Holds one battery pack inside the sealed hull of a rescue drone, in any attitude.

Datum: the pack's middle in plan, x pointing away from the hatch, heights from the hull's floor.

- Pack: 90 (x) x 48 x 70 mm high, 620 g, on a 3 mm rubber pad.
- The hatch is a 112 mm hole centred at x = -58. Pack and tray both pass through it, and the pack is changed often, by hand.
- A strap 20 mm wide and 0.8 mm thick runs round pack and tray at x = -23.
- Floor: flat over 96 x 56 mm, with M3 nuts at (-37, ±15) and (-9, 0), whose 7.5 mm flanges stand 0.8 mm proud.
- Damp, salty air is possible.
- 1,000 a year.

A strap alone would let the pack creep along, so the tray gives it a wall on every side. It's 1.2 mm aluminium 5052-H32, laser cut with four walls bent up, then anodised against salt. No tool is needed.

The walls leave 0.5 mm beside the pack and 0.7 mm at its ends. Three are 16 mm high. The one toward the hatch is only 10 mm: the pack stands 1.2 + 3 = 4.2 mm up, so lifting it 5.8 mm clears that lip and it slides out.

The side walls run from x = -6 to 40 and so leave the strap free at x = -23. Under the tray the strap lies in the 0.8 mm gap that the nut flanges make, between the screws.

Overall the tray measures 93.8 x 51.4 mm, which fits the flat floor and goes through the hatch.

CAD program (FreeCAD, mm):

```python
"""Battery tray. z = 0 is its underside, which lies on the nut flanges 0.8 mm above the hull's floor."""

import math

import FreeCAD as App
import Part
from FreeCAD import Vector

CLEAR = {2: 2.4, 3: 3.4, 4: 4.5}
BATTERY_SIZE = (90, 48, 70)
TRAY_T, TRAY_BEND, TRAY_WALL_H, TRAY_LIP_H, TRAY_SIDE, TRAY_STOP_W, TRAY_CORNER = 1.2, 1.2, 16, 10, (-6, 40), 30, 3
TRAY_HALF = BATTERY_SIZE[1] / 2 + 0.5 - TRAY_BEND  # where the side walls' bends begin
TRAY_END = BATTERY_SIZE[0] / 2 + 0.7 - TRAY_BEND
Z = Vector(0, 0, 1)
TRAY_WALLS = [  # place, width and height: the stop, the lip over which the pack is lifted, and the two sides
    (App.Placement(Vector(TRAY_END, 0, 0), App.Rotation(Z, 0)), TRAY_STOP_W, TRAY_WALL_H),
    (App.Placement(Vector(-TRAY_END, 0, 0), App.Rotation(Z, 180)), TRAY_STOP_W, TRAY_LIP_H),
    *[(App.Placement(Vector(sum(TRAY_SIDE) / 2, side * TRAY_HALF, 0), App.Rotation(Z, side * 90)), TRAY_SIDE[1] - TRAY_SIDE[0], TRAY_WALL_H) for side in (1, -1)],
]
TRAY_SCREWS = [(-37, -15), (-37, 15), (-9, 0)]


def tray_wall(width, height):
    """A wall bent up from the tray's edge, which lies along y; it leaves toward +x."""
    outer = TRAY_BEND + TRAY_T

    def point(x, z):
        return Vector(x, -width / 2, z)

    def bend(radius):
        middle = radius * math.sqrt(0.5)
        return Part.Arc(point(0, outer - radius), point(middle, outer - middle), point(radius, outer)).toShape()

    upright = Part.makePolygon([point(outer, outer), point(outer, height), point(TRAY_BEND, height), point(TRAY_BEND, outer)])
    edge = Part.makeLine(point(0, TRAY_T), point(0, 0))
    profile = Part.Wire([bend(outer), *upright.Edges, bend(TRAY_BEND), edge])
    wall = Part.Face(profile).extrude(Vector(0, width, 0))
    corners = [
        e for e in wall.Edges
        if abs(e.CenterOfMass.z - height) < 1e-4 and abs(abs(e.CenterOfMass.y) - width / 2) < 1e-4
    ]
    return wall.makeFillet(TRAY_CORNER, corners)


tray = Part.makeBox(2 * TRAY_END, 2 * TRAY_HALF, TRAY_T, Vector(-TRAY_END, -TRAY_HALF, 0))
tray = tray.makeFillet(TRAY_CORNER, [e for e in tray.Edges if abs(e.Length - TRAY_T) < 1e-4])
tray = tray.cut([Part.makeCylinder(CLEAR[3] / 2, TRAY_T + 2, Vector(x, y, -1)) for x, y in TRAY_SCREWS])
tray = tray.multiFuse([tray_wall(width, height).transformed(place.toMatrix()) for place, width, height in TRAY_WALLS])

result = tray.removeSplitter()
Part.show(result)
```
